This is the pressure-proof shell for the electronics of a seabed camera, used in sea water down to 250 m. It lies in two 124 mm saddles with 2 mm rubber linings and takes a carriage 99 mm across that reaches 515 mm inward from the rear lid's inner face; at each end a 120 mm lid enters with a spigot 101.94 mm across and 25 mm long, sealed by O-rings on its side, and is held by six M4 screws on a 111 mm circle. The electronics run on 300 V, and these screws are all that joins the tube to earth and to the frame's zinc anodes. Two are made a year, on a lathe whose spindle passes no stock wider than 100 mm.

The saddles and linings set the outside at 120 mm. A 100 mm bore clears the carriage and leaves 10 mm of wall. The length is 580 mm: two 25 mm spigots leave 530 mm for the 515 mm carriage.

Each end is bored to 102 mm for 27 mm, so the O-rings seal on a fresh surface and the rest of the bore can stay as supplied. The wall there is 8.75 mm. At 2.5 MPa it sees 2 × 2.5 × 59.75² / (59.75² − 51²) = 18 MPa, which 6061-T6 carries easily. A 1 mm chamfer leads the O-rings in.

The tube cannot pass the spindle and is too long to hang from the jaws. A track 38 mm long is therefore skimmed to 119.5 mm at each end, and a steady rest runs on it while that end is faced and bored. The M4 threads are 15 mm deep, with just over 2 mm of metal on either side. They are plugged while the tube is anodised, for the screws must touch bare metal there: an anodised thread could leave the tube without earth or anode. Anodising protects the rest.

CAD program (OpenSCAD, mm):

```openscad
/* Housing tube. */

$fn = 192;

PITCH = 0.7;  // M4
LID_DEEP = 15;  // depth of the blind threads
LEAD_IN = 0.5;
HOUSING_D = 120;
HOUSING_BORE = 100;
HOUSING_L = 580;
SEAL_BORE = 102;
SEAL_DEEP = 27;
STEADY_D = HOUSING_D - 0.5;  // each end is skimmed round, for the lathe's steady rest
STEADY_L = 38;
LID_PCD = 111;
LID_SCREWS = 6;
SEAL_CHAMFER = 1;
eps = 0.01;


// Half the section of the tube about z.
module half_section() {
    polygon([
        [STEADY_D / 2 - LEAD_IN, 0],
        [STEADY_D / 2, LEAD_IN],
        [STEADY_D / 2, STEADY_L],
        [HOUSING_D / 2, STEADY_L + 1],
        [HOUSING_D / 2, HOUSING_L - STEADY_L - 1],
        [STEADY_D / 2, HOUSING_L - STEADY_L],
        [STEADY_D / 2, HOUSING_L - LEAD_IN],
        [STEADY_D / 2 - LEAD_IN, HOUSING_L],
        [SEAL_BORE / 2 + SEAL_CHAMFER, HOUSING_L],
        [SEAL_BORE / 2, HOUSING_L - SEAL_CHAMFER],
        [SEAL_BORE / 2, HOUSING_L - SEAL_DEEP],
        [HOUSING_BORE / 2, HOUSING_L - SEAL_DEEP - 1],
        [HOUSING_BORE / 2, SEAL_DEEP + 1],
        [SEAL_BORE / 2, SEAL_DEEP],
        [SEAL_BORE / 2, SEAL_CHAMFER],
        [SEAL_BORE / 2 + SEAL_CHAMFER, 0]
    ]);
}

// How deep the core hole under a blind thread goes.
function drilled_depth(deep) = deep + 3 * PITCH;

// Blind tapped hole, down from z = 0.
module tapped(d, deep) {
    translate([0, 0, -deep])
        cylinder(d = d, h = deep + eps);
    translate([0, 0, -drilled_depth(deep)])
        cylinder(d = d - PITCH, h = drilled_depth(deep) + eps);
}

module lid_holes() {
    for (k = [0 : LID_SCREWS - 1])
        rotate([0, 0, k * 360 / LID_SCREWS])
            translate([LID_PCD / 2, 0, 0])
                tapped(4, LID_DEEP);
}

difference() {
    rotate_extrude()
        half_section();
    rotate([180, 0, 0])
        lid_holes();
    translate([0, 0, HOUSING_L])
        lid_holes();
}
```
